A servo drives this shaft at 2,000 rpm, and the shaft swings two opposed discs in a cycloidal reducer. Heights count from the plane between the discs.

Requirements:
- Motor shaft 24 × 50 mm with an 8 mm key, entering from the rear end at −39.
- Each disc runs on 11 × 11 rollers on a 61 mm circle, from height 2 to 13 on its side. Its centre is offset 0.45 mm, one disc towards +X and the other towards −X. Play 0.002 mm.
- Two support rows of 8 × 8 rollers on a 50 mm circle, with inner ends at ±25.53. Play 0.006 mm. The shaft locates itself axially on these ends.
- The support rows' cages have a 45.6 mm bore and start at ±23.7; the shaft must keep them from drifting inwards.
- Couplers with 52 mm bores, from ±13.2 to ±23.2, slide 0.45 mm.
- Front end at +47.5, with an M6 thread.
- Load: 8.1 kN on each eccentric, five times that in an emergency.
- 2,000 a year.

Rollers run straight on the shaft, yet it needs a tough core round the keyway. That points to 16MnCr5: turned from bar, with the eccentrics turned in offset jaws, then slotted for the key, carburised and ground.

The eccentrics are 49.998 mm and the journals 41.994 mm, which gives the two plays asked for. A 1.1 mm neck between the eccentrics, and a groove at each journal's shoulder, let the grinding wheel run out.

A 45 mm shoulder at ±25.5 bears on the support rollers' ends and passes inside their cage. The 47 mm body ends at ±23.4, and since it is wider than the cage's 45.6 mm bore, it stops the cage. The same body clears the couplers by 2 mm at full stroke.

The motor bore is 52 mm deep and closed at its end, so its keyway is slotted, not broached. The keyway stops in a 33 mm relief, and leaves about 5 mm of wall under the rear journal.

The relief's size follows from the keyway's corners, which lie 15.8 mm from the axis. A 31 mm relief would end 0.3 mm short of them, and the slotting tool couldn't run out. At 33 mm it clears them by 0.7 mm, and still leaves 8 mm of wall under the eccentric.

CAD program (CadQuery, mm):

```python
"""Shaft."""

import math
import cadquery as cq

LENGTH = 86
LEAD_IN = 0.5
RELIEF_W, RELIEF = 1, 0.4  # wheel run-out in each ground corner
THREADS = {4: (0.7, 3.3, 8, 11), 6: (1, 5, 12, 15), 8: (1.25, 6.8, 12, 16), 14: (2, 12, 23, 29)}
DRILL_POINT = 140
MID = 40  # from the case's rear face to the plane between the discs, which is z = 0 here
ECCENTRICITY = 0.45
DISC_T = 13
REAR_SUNK = 1
BORE_CHAMFER = 1
SHAFT_PLAY, ECCENTRIC_PLAY = 0.006, 0.002  # radial
JOURNAL_D = 42 - SHAFT_PLAY
SHAFT_PROUD = 1.5
SHAFT_CHAMFER = 2
SHAFT_THREAD = 6
SHAFT_THREAD_MOUTH = 8.6
SHAFT_TOP = LENGTH + SHAFT_PROUD - MID
SHAFT_END = REAR_SUNK - MID
SHOULDER_D, SHOULDER_H = 45, 25.5
BODY_D, BODY_H = 47, 23.4  # its ends keep the cages in place
ECCENTRIC_D = 50 - ECCENTRIC_PLAY
ECCENTRIC_H = DISC_T + LEAD_IN
NECK_W = 1.1  # wheel run-out between the eccentrics
MOTOR_BORE_D, MOTOR_BORE_L = 24, 52  # H7 for an IEC 60072 shaft end 24 x 50
KEY_W, KEY_TO = 8, 15.3  # DIN 6885-1 hub keyway
KEY_RELIEF_D, KEY_RELIEF_W = 33, 6  # clears the keyway's corners, 15.8 from the axis


def point_h(d):
    """Height of a drill's point."""
    return d / 2 / math.tan(math.radians(DRILL_POINT / 2))


def half_section(*corners):
    """A profile of (diameter, height) corners, to be revolved about Z."""
    return cq.Workplane("XZ").polyline([(d / 2, z) for d, z in corners]).close()


def relief(d, shoulder, way, inside=False, width=RELIEF_W):
    """Corners of the groove that ends a raceway at its shoulder; the raceway lies on the side `way`."""
    bottom = d + 2 * RELIEF if inside else d - 2 * RELIEF
    return [(d, shoulder + way * width), (bottom, shoulder + way * width), (bottom, shoulder)]


def tapped_hole(size, mouth):
    """A countersunk blind thread, down from z = 0."""
    _, core, depth, drilled = THREADS[size]
    return half_section((0, 0), (mouth, 0), (size, (size - mouth) / 2), (size, -depth), (core, -depth),
                        (core, -drilled), (0, -drilled - point_h(core))).revolve(360, (0, 0), (0, 1))


floor = SHAFT_END + MOTOR_BORE_L
steps = [*relief(JOURNAL_D, SHOULDER_H, 1), (SHOULDER_D, SHOULDER_H), (SHOULDER_D, BODY_H), (BODY_D, BODY_H)]
thread = tapped_hole(SHAFT_THREAD, SHAFT_THREAD_MOUTH)
shaft = (
    half_section(
        (0, SHAFT_END), (JOURNAL_D, SHAFT_END), *[(d, -z) for d, z in steps],
        *reversed(steps), (JOURNAL_D, SHAFT_TOP), (0, SHAFT_TOP))
    .revolve(360, (0, 0), (0, 1))
    .faces(">Z").edges().chamfer(SHAFT_CHAMFER)
    .faces("<Z").edges().chamfer(BORE_CHAMFER)
)
for side in (1, -1):  # opposed eccentrics
    lobe = half_section((0, side * NECK_W / 2), (ECCENTRIC_D, side * NECK_W / 2), (ECCENTRIC_D, side * (ECCENTRIC_H - LEAD_IN)),
                        (ECCENTRIC_D - 2 * LEAD_IN, side * ECCENTRIC_H), (0, side * ECCENTRIC_H))
    shaft = shaft.union(lobe.revolve(360, (0, 0), (0, 1)).translate((side * ECCENTRICITY, 0, 0)))

bore = half_section(
    (0, SHAFT_END), (MOTOR_BORE_D + 2 * LEAD_IN, SHAFT_END), (MOTOR_BORE_D, SHAFT_END + LEAD_IN),
    (MOTOR_BORE_D, floor - KEY_RELIEF_W), (KEY_RELIEF_D, floor - KEY_RELIEF_W), (KEY_RELIEF_D, floor), (0, floor)
).revolve(360, (0, 0), (0, 1))
keyway = cq.Workplane("XY", origin=(0, 0, SHAFT_END)).box(
    KEY_TO, KEY_W, MOTOR_BORE_L - KEY_RELIEF_W, centered=(False, True, False))

result = shaft.cut(bore).cut(keyway).cut(thread.translate((0, 0, SHAFT_TOP)))
```
